A gripper's driving wedge can be seen from below, between its two fingers. This part closes that opening against chips and dust. Heights run upward from the finger plane, other sizes from the centre; mm.

- The housing's underside lies at z 1 and may be recessed to suit. The opening is a channel 12.2 wide, running along x.
- Four M2 threads in the housing, at x ±5 and y ±10.2.
- The jaws' undersides pass over at z 2.1, and the wedge comes down to z 2.2.
- The finger-carrying faces of the jaws begin at x ±10 when closed and move outward.
- Nothing may stand below z 0, where fingers are bolted on.
- It carries no working load, but gets knocked and wiped.
- 2,000 a year.

There are only 2.1 mm between the fingers and the moving jaws, so this has to be a thin flat plate with flush screws. I cut it by laser from 1.5 mm stainless 304, which needs no coating after the countersinks are made.

It lies from z 0.3 to 1.8. That leaves 0.3 to the jaws above, 0.4 to the wedge and 0.3 to the finger plane. It is 18 long, so each closed jaw face stays 1 mm away. The width of 27 spans the 12.2 channel and leaves about 1 mm of metal outside the countersinks. These are 4.6 across, for M2 countersunk heads. The corners have a radius of 2, which a cutter can match in the housing's recess.

The model, in build123d:

```python
"""Cover plate. Its countersunk underside lies on z = 0 here, which is 0.3 above the finger plane."""

from math import radians, tan
from build123d import *

DRILL_POINT = 140
PLATE_LENGTH = 18
PLATE_WIDTH = 27
PLATE_R = 2
PLATE_T = 1.5
PLATE_SPOTS = [(i * 5, j * 10.2) for i, j in ((-1, -1), (1, -1), (1, 1), (-1, 1))]
PLATE_HOLE_D = 2.6
PLATE_SINK_D = 4.6


def level(z, spots, out=1):
    """Places (x, y) on a level face that looks up (1) or down (-1)."""
    return [Plane((x, y, z), z_dir=(0, 0, out)).location for x, y in spots]


def turned(profile):
    """A solid of revolution about Z from (radius, z) corners."""
    return Solid.revolve(Face(Wire.make_polygon([(r, 0, z) for r, z in profile])), 360, Axis.Z)


def point_length(d):
    return d / 2 / tan(radians(DRILL_POINT / 2))


def holes(places, d, depth, mouth=0.0, pointed=False):
    """Holes with a chamfered mouth and a flat or drilled bottom."""
    rim = [(d / 2 + mouth, 0), (d / 2, -mouth)] if mouth else [(d / 2, 0)]
    with Locations(*places):
        add(turned([(0, 0), *rim, (d / 2, -depth), (0, -depth - pointed * point_length(d))]), mode=Mode.SUBTRACT)


with BuildPart() as plate:
    with BuildSketch():
        RectangleRounded(PLATE_LENGTH, PLATE_WIDTH, PLATE_R)
    extrude(amount=PLATE_T)
    holes(level(0, PLATE_SPOTS, -1), PLATE_HOLE_D, PLATE_T, (PLATE_SINK_D - PLATE_HOLE_D) / 2)

result = plate.part
```
